This plunger raises a chain sheave by 920 mm; two of them lift a truck's carriage. Oil at up to 220 bar pushes it with 35 kN.

It runs through a gland with a 45 mm rod seal and wiper, which is slid on over its top end. At full stroke its lower end is 32 mm beneath the gland's top face. Fully down, the sheave's yoke plate must stay just clear of that face.

At the lower end sits an iron guide with a spigot 25 in diameter and 8 high, held by an M16 screw that reaches 35 into the rod. At full stroke the guide stops the rod, so this screw sees the whole 35 kN. At the top the yoke is held by an M16 bolt reaching 30 in. The sheave's axis is 105 mm above the rod's top, and nothing guides it sideways. Indoor use, 600 a year.

The seal sets the diameter and the finish: 45 mm hardened, ground and chromed bar, bought ready and sawn. Only the ends need work.

Length is 920 of stroke, 32 inside the gland at the top of the stroke, and 5 of clearance under the yoke when down: 957.

With its top unguided the rod can buckle as a cantilever, 1,030 long from the gland to the sheave's axis. π² x 206,000 x 201,300 / (4 x 1,030²) gives 96 kN, 2.8 times the thrust, so solid bar is enough.

The lower end has a reamed bore, 25 by 10 deep, which centres the guide; an M16 thread alone would let it sit off-centre. The thread runs to 42 deep. The point of the bore's drill takes the first 2.5 mm of it, so the screw engages 22 mm, 1.4 times its diameter, which is enough in steel. At 35 kN that screw carries 35,000 / 157 = 223 MPa.

The upper thread is 35 deep. The top edge is ground to a 30° taper, 2 mm wide, so it opens the seal instead of cutting it.

CAD program (FreeCAD, mm):

```python
"""Free rod."""

import FreeCAD as App
import Part
from FreeCAD import Vector

UP = Vector(0, 0, 1)
DOWN = Vector(0, 0, -1)
PITCH = {3: 0.5, 4: 0.7, 5: 0.8, 6: 1, 8: 1.25, 10: 1.5, 12: 1.75, 16: 2, 20: 2.5}  # ISO 261 coarse
FREE_STROKE = 920
ROD_D = 45
BASE_H = 25
BASE_SPIGOT = 8
GUIDE_H = 55
GUIDE_PILOT, PILOT_DEPTH = (25, 8), 10  # the guide is centred in a reamed bore of the rod
FREE_RAM_Z = 1770
FREE_GUIDE_Z = FREE_RAM_Z + BASE_H + BASE_SPIGOT + FREE_STROKE
LUG_RISE = 85
YOKE_T = 20
FREE_SHEAVE_Z = 3840
YOKE_Z = FREE_SHEAVE_Z - LUG_RISE - YOKE_T


def rod(d, length, at=Vector(0, 0, 0), way=UP):
    return Part.makeCylinder(d / 2, length, at, way)


def drilled(shape, d, depth, at, way):
    """A blind hole that ends in the drill's point."""
    point = Part.makeCone(d / 2, 0, 0.3 * d, at + way * depth, way)
    return shape.cut(rod(d, depth, at, way)).cut(point)


def tapped(shape, d, depth, at, way):
    """A blind thread, drilled three pitches deeper."""
    shape = drilled(shape, round(d - PITCH[d] + 0.01, 1), depth + 3 * PITCH[d], at, way)
    return shape.cut(rod(d, depth, at, way))


FREE_ROD = YOKE_Z - FREE_GUIDE_Z - GUIDE_H
SEAL_LEAD = (2, 3.4)  # the taper of 30 degrees that leads a seal in: wide, long
length = FREE_ROD

r = ROD_D / 2
plunger = rod(ROD_D, length - SEAL_LEAD[1])
plunger = plunger.fuse(
    Part.makeCone(r, r - SEAL_LEAD[0], SEAL_LEAD[1], Vector(0, 0, length - SEAL_LEAD[1]))
).removeSplitter()
plunger = tapped(plunger, 16, PILOT_DEPTH + 32, Vector(0, 0, 0), UP)
plunger = drilled(plunger, GUIDE_PILOT[0] - 0.5, PILOT_DEPTH, Vector(0, 0, 0), UP)
plunger = plunger.cut(rod(GUIDE_PILOT[0], PILOT_DEPTH))
plunger = tapped(plunger, 16, 35, Vector(0, 0, length), DOWN)

result = plunger.removeSplitter()
Part.show(result)
```
